Between a drive pinion and a curved rack sits a loose gear that bridges the distance.

- Rack: module 2, 20°, as on an 875-tooth ring. It lies in an 8 mm slot between two races, whose edge is 30 mm from this gear's axis. The teeth must reach into that slot.
- Distance from this gear's axis to the rack ring's axis: 915 mm.
- Pinion: 22 teeth, 62 mm away on the far side.
- It turns on a sealed bearing, 12 × 28 × 12 mm, on a fixed axle. The bearing must be held both ways and stay replaceable.
- Tooth force: 251 N at each mesh, in both directions. Speed: 47 rpm.
- Centre distances may be out by up to 0.4 mm. The teeth of rack and pinion are each 0.15 mm thin.
- Ten a year, greased once.

The two centre distances leave one tooth number: (875 + 40) × 2/2 = 915 and (40 + 22) × 2/2 = 62, so it has 40 teeth. It is turned from C45 bar, hobbed and blackened.

- **Teeth 7 mm wide.** They run in the 8 mm slot with 0.5 mm free on each side. Bending is about 251 / (7 × 2 × 0.39) = 46 MPa, so the steel needs no hardening.
- **Hub 36 mm across and 18 wide.** It is wider than the slot, but its edge stays 12 mm outside the races. The width holds the 12 mm bearing, a 3 mm shoulder on one side and a circlip groove on the other.
- **Bearing seat 27.98 mm,** a light press fit. With the circlip out, the bearing can be pushed back out.
- **Each tooth 0.15 mm thin,** so that an error in the centres doesn't jam the mesh. With the mate's 0.15 mm, the mesh bears 0.3 / (2 × tan 20°) = 0.41 mm.

CAD program (CadQuery, mm):

```python
"""Idler gear."""

import math
import cadquery as cq

MODULE, BACKLASH = 2, 0.15  # off every tooth: a mesh bears 0.4 of error in its centres
IDLER_Z = 40
BEARING_D = 28
BEARING_W = 12
CLIP_GROOVE, CLIP_W = 29.4, 1.3  # DIN 472 28 x 1.2
PRESS = 0.02  # off the diameter of the bore, so that it grips the bearing
WHEEL_SEAT = BEARING_D - PRESS
GEAR_W = 7
IDLER_HUB = 36
IDLER_W = 18


def polar(r, angle):
    return (r * math.cos(math.radians(angle)), r * math.sin(math.radians(angle)))


def lathe(*profile):
    """Revolves (radius, z) points about z."""
    return cq.Workplane("XZ").polyline(profile).close().revolve(360, (0, 0), (0, 1))


def flank(count, angle, side):
    """Root, start, middle and tip of one involute flank, 20 degrees pressure angle."""
    r = count * MODULE / 2
    base, root, tip = r * math.cos(math.radians(20)), r - 1.25 * MODULE, r + MODULE

    def roll(radius):
        a = math.acos(min(base / radius, 1))
        return math.tan(a) - a

    half = (math.pi * MODULE / 2 - BACKLASH) / (2 * r) + roll(r)
    return [polar(q, angle + side * math.degrees(half - roll(q))) for q in (root, max(base, root + 0.1), r + 0.2, tip)]


def gear(count, width):
    wheel = cq.Workplane("XY", origin=(0, 0, -width / 2)).moveTo(*flank(count, 0, -1)[1])
    for k in range(count):
        up, down = flank(count, k * 360 / count, -1), flank(count, k * 360 / count, 1)
        following = flank(count, (k + 1) * 360 / count, -1)
        wheel = (
            wheel.threePointArc(up[2], up[3])
            .lineTo(*down[3])
            .threePointArc(down[2], down[1])
            .lineTo(*down[0])
            .lineTo(*following[0])
        )
        if k < count - 1:
            wheel = wheel.lineTo(*following[1])
    return wheel.close().extrude(width)


def bearing_seat(width):
    """Bore for a bearing 3001, from its mouth up: lead-in, circlip groove, seat, shoulder."""
    r, half = WHEEL_SEAT / 2, BEARING_W / 2
    return [(r + 0.5, -width / 2), (r, 0.5 - width / 2), (r, -half - CLIP_W), (CLIP_GROOVE / 2, -half - CLIP_W), (CLIP_GROOVE / 2, -half),
            (r, -half), (r, half), (r - 2, half), (r - 2, width / 2)]


result = (
    gear(IDLER_Z, GEAR_W)
    .union(cq.Workplane("XY").cylinder(IDLER_W, IDLER_HUB / 2))
    .cut(lathe((0, -IDLER_W / 2), *bearing_seat(IDLER_W), (0, IDLER_W / 2)))
)
```
